We need something at each rear corner of a sealer's housing to carry the removable rear panel. The side panels there are 1 mm steel, too limp to hold it alone.

Take the corner where the side panel's inner face meets the rear panel's inner face as datum, x inward, z 0 at mid-height. The panel's two M4 screws enter at x 15, z ±67, from outside; nobody can reach behind with a spanner. At the right corner only, a mains inlet snaps into the panel. It reaches to x 21.75 and spans z −55 to +3. The left corner is the mirror of the right, without the inlet.

Pushing in the mains plug puts up to 60 N on one corner. Room in height: z −95 to +100. The housing is painted and stands indoors. Two per machine, 1600 a year.

An angle of 1.5 mm DC01 steel, 180 mm long, does this. One leg, 14.75 mm deep, is spot-welded to the side panel, which is also steel. The other lies behind the rear panel and reaches 22.75 mm inward. It is laser cut and bent once, and coated together with the side panel after welding.

The screws need threads that hold themselves, so the leg has two 5.4 mm holes for M4 clinch nuts, 7.75 mm from its free edge.

The inlet would foul that edge. A relief 2 mm deep brings it back to x 20.75, which leaves 1 mm. The inlet needs relief only from z −55 to +3, but I cut it 116 mm long about the middle. The piece is then the same either way up, and one part turned over serves both corners.

The inlet sits below the middle, so the lower nut takes more than half of the plug's 60 N. Even with all 60 N at that nut and 14 mm to the bend, a 30 mm strip sees about 75 MPa. DC01 yields at 140 MPa or more, so it holds.

CAD program (OpenSCAD, mm):

```openscad
// Rear post. An angle spot-welded inside each side panel, which carries the rear panel.
// Drawn in place at the right corner: x 0 is the machine's middle and y runs to the rear,
// so the brief's datum corner lies at x 95.5, y 120, and inward is -x. z is as in the brief.

$fn = 96;
eps = 0.01;

SIDE_X = 96.5;
THIN = 1;
SHEET = 1.5;
PANEL_Y = 120;
PANEL_SCREWS = [for (s = [-1, 1], z = [42, 176]) [s * 80.5, z]];
POST_L = 180;
POST_W = 22;
POST_RELIEF = [4, 116];
POST_Z = (PANEL_SCREWS[0][1] + PANEL_SCREWS[1][1]) / 2;
CLINCH_HOLE = 5.4;  // M4

x = SIDE_X - THIN - SHEET / 2;
y = PANEL_Y - SHEET / 2;

function arc(c, r, from, to, n = 24) =
    [for (i = [0:n]) let (a = from + (to - from) * i / n) c + r * [cos(a), sin(a)]];

// The upright plane at y: a sketch on it is in x and z, and its normal points to the front.
module across(y) {
    translate([0, y, 0]) rotate([90, 0, 0]) children();
}

// Angle with its corner at x, y on the centre line, bent to an inside radius of one thickness.
module folded(x, y, side, back, thickness, length) {
    t = thickness / 2;
    bend = [x, y] - 1.5 * thickness * [1, 1];
    linear_extrude(length, center = true)
        polygon(concat(
            [[x + t, y - side]],
            arc(bend, 2 * thickness, 0, 90),
            [[x - back, y + t], [x - back, y - t]],
            arc(bend, thickness, 90, 0),
            [[x - t, y - side]]
        ));
}

module rounded_rectangle(size, r) {
    offset(r = r) square(size - 2 * r * [1, 1], center = true);
}

difference() {
    folded(x, y, 14, POST_W, SHEET, POST_L);

    // relief for the mains inlet
    across(y)
        translate([x - POST_W, 0, 0])
            linear_extrude(2 * SHEET, center = true)
                rounded_rectangle(POST_RELIEF, 1.5);

    for (i = [2, 3])
        across(y)
            translate([PANEL_SCREWS[i][0], PANEL_SCREWS[i][1] - POST_Z, 0])
                cylinder(h = SHEET + 2 * eps, d = CLINCH_HOLE, center = true);
}
```
